Thirty-six a year are needed of the plate that closes the top of a palletizer post and takes the side beam. The post below is an H, 200 mm square, with 15 mm flanges and a 10 mm web. The beam's bottom flange is 120 mm wide and 10 mm thick and lies centrally across the post, at right angles to the post's web. It has four holes for M16 bolts, 72 mm apart across the beam and 110 mm apart along it. The joint carries 20 kN down and a moment of 0.84 kN m along the beam, in a dry, dusty hall.

The plate must spread the beam's load into the H and resist the bolts' pull. The moment gives 0.84 kN m / 110 mm / 2 = 3.8 kN in each loaded bolt, 50 mm from the post's web. In a 100 mm wide strip of 20 mm plate that bends to about 29 MPa, so S235 is ample.

The outline is 210 mm square, which leaves a 5 mm step all round the post for the fillet weld. The corners are rounded 5 mm.

The part is laser-cut complete. Its four 17.5 mm holes are clearance holes for M16, so the laser's accuracy is enough and no drilling follows. The bolts go in from below, in the open spaces between web and flanges. The plate is welded to the post and painted with it.

The model, in FreeCAD:

```python
"""Cap."""

import FreeCAD as App
import Part
from FreeCAD import Vector

CLEAR = {6: 7, 8: 9, 10: 11, 12: 13.5, 14: 15.5, 16: 17.5, 20: 22}  # clearance holes
POST = 200
CAP_T, CAP_BOLT_X, CAP_BOLT_Y = 20, 72, 110


def plate(length, width, thickness, radius=0):
    flat = Part.makeBox(length, width, thickness, Vector(-length / 2, -width / 2, -thickness / 2))
    if radius:
        corners = [
            e for e in flat.Edges
            if e.BoundBox.ZLength > thickness / 2
        ]
        flat = flat.makeFillet(radius, corners)
    return flat


def make_cap():
    cap = plate(POST + 10, POST + 10, CAP_T, 5)
    holes = [
        Part.makeCylinder(CLEAR[16] / 2, CAP_T + 2, Vector(x, y, -CAP_T / 2 - 1))
        for x in (-CAP_BOLT_X / 2, CAP_BOLT_X / 2)
        for y in (-CAP_BOLT_Y / 2, CAP_BOLT_Y / 2)
    ]
    return cap.cut(holes)


result = make_cap()
Part.show(result)
```
